Along each side of a gear hobbing machine's bed, a tray should catch the cutting oil and chips that the sliding saddle sheds, and drop them into the trough below. Measure inward from the bed's outer face and up from its rim: the rim is 25 mm wide, the trough is open from there to a rib at 150 mm, and 970 mm of length is free. Along it, the trays' middle lies 470 mm from the column's end, and the rim has two M6 holes a side, 13 mm in and 320 mm either way from that middle. Parts under the saddle sweep past at 98 to 146 mm in, 36 mm up. The front tray also carries a limit switch (83 mm in, 140 mm right of the middle) and a junction box 68 mm long (48 mm in, 299 mm left), each on two M4 screws 22 mm apart, and four cable clips on M4 screws, 94 mm in (405, 190 and 75 mm left, 40 mm right). Operators wipe it by hand. Two a machine make 240 a year.

The tray is a gutter that must bridge the trough, drain into it and stay under the moving saddle. I fold it from 1.9 mm DC01 sheet, laser cut, 930 mm long.

The outer edge turns up 16 mm, so along the tray oil can't run over the rim and down the bed. Oil wiped along the strip that lies on the rim would still run off open ends and down the bed, so each end has a plate 35 mm wide, level with the lip's top, across the floor from the lip inward. It reaches 10 mm past the near edge of the slots, and they drain what it holds; the rest of the end lies over the open trough. The plates are of the same sheet, with the free corner rounded 4 mm. They stand 1.9 mm in from the tray's ends, which leaves a ledge for an oil-tight weld along their outside and keeps the inside smooth to wipe. The inner side slopes up to 1 mm from the rib and ends about 30 mm above the rim, 6 mm under the passing parts; what drips beside the rib runs back to the floor.

Six slots, 36 mm wide, open the floor over the trough. Five are 120 mm long and one 105 mm. Most bridges between them are 25 mm, but one is 95 mm, to seat the 68 mm junction box.

Eight M4 holes are tapped in the sheet for switch, box and clips. Both sides get the same tray, turned end for end, so the rear one has these holes unused. Two M6 screws hold each to the rim. Cut edges are broken 0.3 mm for the wiping hand.

The model, in build123d:

```python
"""Chip tray. A gutter: what the saddle sheds is kept in by the outer lip and the end plates, and falls through the slots into the bed's trough.

The front tray, with x from its middle, y from the bed's centre plane and z from the floor: the bed's outer face is at y = -420, its rim at z = 522.
CLIPS and TRAY_PLACES count x from the bed's left end, where the tray's middle is at 1555.
"""

from build123d import *

X, Y, Z = Vector(1, 0, 0), Vector(0, 1, 0), Vector(0, 0, 1)
SIDES = (-1, 1)
SHEET, BEND_R, PLATE, THICK_PLATE = 1.9, 2, 3.04, 7.94
BURR = 0.3
BED_Y = 420
RIM_H = 522
WAY_RIB_Y = 270
TRAY_LIP, TRAY_SLOTS = 16, [(-450, -345), *((x, x + 120) for x in range(-250, 331, 145))]
END_PLATE_W, END_PLATE_R = 35, 4      # from the lip inward, past the near edge of the slots; its free corner
COLUMN_FACE = 1035
SEAM_Z = 1679
COLUMN_BASE = (370, 350, 40)
COLUMN_Y = COLUMN_BASE[1]
SPLASH_Z = (640, 1010)
FEED_BOX_Y = -460
FEED_BOX_WALL = 12
REAR_CASE_X = (480, 970)
REAR_CASE_Z = (548, 900)
CABINET_X, CABINET_Y, CABINET_Z = (410, 900), (356, 560), (1030, 1690)
PUMP_PLATE_Z = (134, 134 + THICK_PLATE)
CABINET_PLATE = Vector(sum(CABINET_X) / 2, CABINET_Y[0] + SHEET + 15, sum(CABINET_Z) / 2)
PLATE_FACE = CABINET_PLATE.Y + PLATE
CLIP_T = 1.5
MOUNT_FOOT = 3
CLIP_BOSS_H = 10      # in the feed box
SCREWS = {4: (0.7, 4.5, 7, 3), 5: (0.8, 5.5, 8.5, 4), 6: (1, 6.6, 10, 5), 8: (1.25, 9, 13, 6), 10: (1.5, 11, 16, 8), 12: (1.75, 13.5, 18, 10), 16: (2, 17.5, 24, 14), 20: (2.5, 22, 30, 17)}
STEP_OVER = 4
DRILL_POINT = 0.6      # the height of a twist drill's point over its radius
CUT = Mode.SUBTRACT


def frame(at, way, key=None):
    """A place whose z runs along way and whose x, where keyways lie, points along key."""
    way = Vector(way)
    return Plane(Vector(at), key or (Y if abs(way.X) > 0.9 else X - way * way.X), way).location


def block(x, y, z, mode=Mode.ADD, r=0, about=Axis.Z):
    """A box between three pairs of sizes; r rounds its edges along one axis."""
    (x0, x1), (y0, y1), (z0, z1) = sorted(x), sorted(y), sorted(z)
    box = Solid.make_box(x1 - x0, y1 - y0, z1 - z0, Plane((x0, y0, z0)))
    add(box.fillet(r, box.edges().filter_by(about)) if r else box, mode=mode)


def rounds(d, length, way, *places, mode=Mode.ADD):
    """Bosses or bores of one size, each running from its place along way."""
    add([Solid.make_cylinder(d / 2, length, Plane(Vector(p), z_dir=way)) for p in places], mode=mode)


def bores(d, length, way, *places):
    rounds(d, length, way, *places, mode=CUT)


def outline(points, plane=Plane.XY):
    """A flat face through corners (u, v) or (u, v, radius)."""
    face = Face(Wire.make_polygon([p[:2] for p in points]))
    for p in points:
        if len(p) == 3:
            face = face.fillet_2d(p[2], [face.vertices().sort_by_distance((*p[:2], 0))[0]])
    return face.transform_shape(plane.reverse_transform)


def prism(points, way, span, mode=Mode.ADD):
    """An outline extruded over span: in (y, z) along X, in (x, z) along Y, in (x, y) along Z."""
    plane = Plane.YZ if way == X else Plane.XZ if way == Y else Plane.XY
    extrude(outline(points, plane).translate(way * span[0]), span[1] - span[0], way, mode=mode)


def bent(line, way, span, t=SHEET):
    """Sheet folded along one axis; its one face follows line, and its thickness lies to the left of it."""
    points = [Vector(*p) for p in line]
    ways = [(b - a).normalized() for a, b in zip(points, points[1:])]
    near, far = [], []
    for p, before, after in zip(points, [ways[0], *ways], [*ways, ways[-1]]):
        turn, mitre = before.cross(after).Z, p + Z.cross(before + after) * t / (1 + before.dot(after))
        radii = [(BEND_R + t,), (BEND_R,)][::1 if turn > 0 else -1] if abs(turn) > 1e-6 else [(), ()]
        near.append((p.X, p.Y, *radii[0]))
        far.append((mitre.X, mitre.Y, *radii[1]))
    prism(near + far[::-1], way, span)


def break_edges(part, size, t=SHEET):
    """Breaks the cut edges on both sides of a sheet of thickness t; with size 0 it is the piece as it leaves the laser and the brake."""
    if not size:
        return
    normals = {}
    for face in part.faces():
        for edge in face.edges():
            normals.setdefault(edge, []).append(face.normal_at(edge @ 0.5))
    chamfer([edge for edge, (a, b) in normals.items() if abs(a.dot(b)) < 0.01 and abs(edge.length - t) > 0.01], size)


def both(half):
    return -half, half


def turned(profile, at=Location(), mode=Mode.ADD):
    """A profile of (radius, z) corners revolved about z."""
    add(Solid.revolve(outline(profile, Plane.XZ), 360, Axis.Z).moved(at), mode=mode)


def break_mouths(d, size, way, *mouths):
    """Countersinks the mouths of holes; with size 0 they are as the drill leaves them."""
    for at in mouths if size else ():
        turned([(0, 0), (d / 2 + size, 0), (0, d / 2 + size)], frame(Vector(at), way), CUT)


class Screws:
    """A set of socket screws: where their heads bear, the way they point, the thickness they clamp, how deep they are sunk."""

    def __init__(self, d, length, way, grip, seats, sunk=0, kind="Screw", worked=False):
        self.d, self.length, self.way, self.grip, self.seats, self.sunk = d, length, way, grip, seats, sunk
        self.kind = kind      # or "Bolt", with a hexagon head, or "Set screw"
        self.worked = worked      # loosened and tightened by the operator, or locked by a washer

    @property
    def name(self):
        """A screw that clamps no more than its diameter stretches too little to stay tight by itself."""
        return f"{self.kind} M{self.d}x{self.length}" + ", thread lock" * (self.grip <= self.d and not self.worked)

    def clearance(self):
        bores(SCREWS[self.d][1], self.grip, self.way, *self.seats)
        if self.sunk:
            bores(SCREWS[self.d][2] + 2, self.sunk, -self.way, *self.seats)

    def break_mouths(self, size):
        break_mouths(SCREWS[self.d][2] + 2, size, self.way, *(Vector(p) - self.way * self.sunk for p in self.seats))

    def stepped_clearance(self):
        """For long screws: half of each hole is drilled wider, from the joint face."""
        self.clearance()
        r, depth = (self.d + STEP_OVER) / 2, self.grip / 2
        for p in self.seats:
            turned([(0, 0), (r, 0), (r, depth), (0, depth + r * DRILL_POINT)], frame(Vector(p) + self.way * self.grip, -self.way), CUT)

    def bosses(self, d, length):
        rounds(d, length, self.way, *(Vector(p) + self.way * self.grip for p in self.seats))


REAR = COLUMN_Y


def moved(screws, place):
    """The same set, carried from a piece's own coordinates to its place."""
    plane = Plane(place)
    way, seats = plane.from_local_coords(screws.way) - plane.origin, [plane.from_local_coords(Vector(p)) for p in screws.seats]
    return Screws(screws.d, screws.length, way, screws.grip, seats, sunk=screws.sunk, kind=screws.kind, worked=screws.worked)


TRAY_PLACES = [Location((1555, 0, 0), (0, 0, 90 + 90 * side)) for side in SIDES]
TRAY_SCREWS = Screws(6, 12, -Z, SHEET, [(x, -BED_Y + 13, RIM_H + SHEET) for x in (-320, 320)])
SWITCH_SCREWS = Screws(4, 25, -Z, 19, [(x, 0, 19) for x in both(11)], 11)
JUNCTION, TRAY_SWITCH = Location((-299, -372, RIM_H + SHEET)), Location((140, -337, RIM_H + SHEET))


def on_plate(x, z, off=0):
    return Vector(x, PLATE_FACE + off, z)


def clip_holes(host):
    """The screw sets of all clips on one piece."""
    return [moved(CLIP_SCREWS[piece], place) for on, piece, place in CLIPS.values() if on == host]


CLIP_SCREWS = {"Clip": Screws(4, 10, -Z, CLIP_T, [(0, -11, CLIP_T)]), "Tie mount": Screws(5, 12, -Z, MOUNT_FOOT, [(-13, 0, MOUNT_FOOT)])}      # both stand on z = 0, with their cables along x
FEED_CLIP_Y, TRAY_TOP = FEED_BOX_Y + FEED_BOX_WALL + CLIP_BOSS_H, RIM_H + SHEET
JACKET_Z = 1185      # the cables' jackets end at that height under the strip
UNDER_STRIP = {794: ("Main motor", "Oil pump"), 752: ("Coolant pump", "Rapid motor"), 718: ("Pressure switch", "Brake"), 688: ("Top limit", "Foot limit")}      # x of each tie, and its cables
CLIPS = {name: (host, piece, frame(at, out, along)) for name, host, piece, at, out, along in (
    *((f"strip {x}", "Cabinet plate", "Tie mount", on_plate(x, JACKET_Z - 14), Y, -Z) for x in UNDER_STRIP),
    ("motor 1", "Column", "Tie mount", (690, REAR, 940), Y, -X), ("motor 2", "Column", "Tie mount", (480, REAR, 940), Y, -X), ("motor 3", "Column", "Tie mount", (392, REAR, 760), Y, -Z),
    ("limits 1", "Column", "Tie mount", (800, REAR, 980), Y, -X), ("limits 2", "Column", "Tie mount", (890, REAR, 980), Y, -X), ("limits 3", "Column", "Tie mount", (985, REAR, SPLASH_Z[1] + 40), Y, X),
    ("foot limit", "Column", "Clip", (COLUMN_FACE, 338, 1165), X, -Z), ("lamp", "Column", "Clip", (840, 80, SEAM_Z), Z, -X),
    ("pumps 1", "Rear case", "Tie mount", (895, 434, REAR_CASE_Z[1]), Z, X), ("pumps 2", "Rear case", "Tie mount", (REAR_CASE_X[1], 434, 820), X, -Z), ("pumps 3", "Rear case", "Tie mount", (REAR_CASE_X[1], 434, 680), X, -Z),
    ("supply 1", "Rear case", "Tie mount", (REAR_CASE_X[1], 474, 750), X, -Z), ("supply 2", "Bed", "Tie mount", (970, BED_Y, 420), Y, -Z), ("supply 3", "Bed", "Tie mount", (970, BED_Y, 190), Y, -Z),
    ("pumps 4", "Pump plate", "Tie mount", (1240, 250, PUMP_PLATE_Z[1]), Z, -X), ("coolant", "Pump plate", "Tie mount", (1402, 70, PUMP_PLATE_Z[1]), Z, Y), ("pressure", "Pump plate", "Clip", (1378, 70, PUMP_PLATE_Z[1]), Z, -Y),
    ("feed box 1", "Feed box", "Tie mount", (968, FEED_CLIP_Y, 898), Y, -X), ("feed box 2", "Feed box", "Tie mount", (1005, FEED_CLIP_Y, 780), Y, Z),
    ("lever", "Feed box", "Clip", (792, FEED_CLIP_Y, 858), Y, X), ("brush", "Feed box", "Clip", (925, FEED_CLIP_Y, 692), Y, -X), ("tray port", "Feed box", "Clip", (1016, FEED_CLIP_Y, 665), Y, Z),
    *((f"tray {k + 1}", "Chip tray", "Clip", (x, TRAY_SWITCH.position.Y, TRAY_TOP), Z, -X) for k, x in enumerate((1150, 1365, 1480, 1595))))}
TRAY_TAPS = [*(p - Z * SWITCH_SCREWS.grip for place in (JUNCTION, TRAY_SWITCH) for p in moved(SWITCH_SCREWS, place).seats),
             *(p - Z * CLIP_T for screws in clip_holes("Chip tray") for p in moved(screws, TRAY_PLACES[0].inverse()).seats)]
edge = BURR

with BuildPart() as end_plate:      # drawn 0.7 into the lip and the floor, so that they join
    lip, floor, top = 1 - BED_Y + SHEET, RIM_H + SHEET, RIM_H + TRAY_LIP
    prism([(lip - 0.7, floor - 0.7), (lip + END_PLATE_W, floor - 0.7), (lip + END_PLATE_W, top, END_PLATE_R), (lip - 0.7, top)], X, (0, SHEET))
    break_edges(end_plate, edge)

with BuildPart() as part:
    bent([(1 - BED_Y, RIM_H + TRAY_LIP), (1 - BED_Y, RIM_H), (-WAY_RIB_Y - 45, RIM_H), (-WAY_RIB_Y - 1, RIM_H + 28)], X, both(465))
    for span in TRAY_SLOTS:
        block(span, (-392, -356), (RIM_H, RIM_H + SHEET), CUT, r=10)
    break_edges(part, edge)
    for x in (SHEET - 465, 465 - 2 * SHEET):      # set in from the ends, which leaves a ledge for the weld
        add(end_plate.part.moved(Location((x, 0, 0))))
    TRAY_SCREWS.clearance()
    bores(4, SHEET, -Z, *TRAY_TAPS)

result = part.part
```
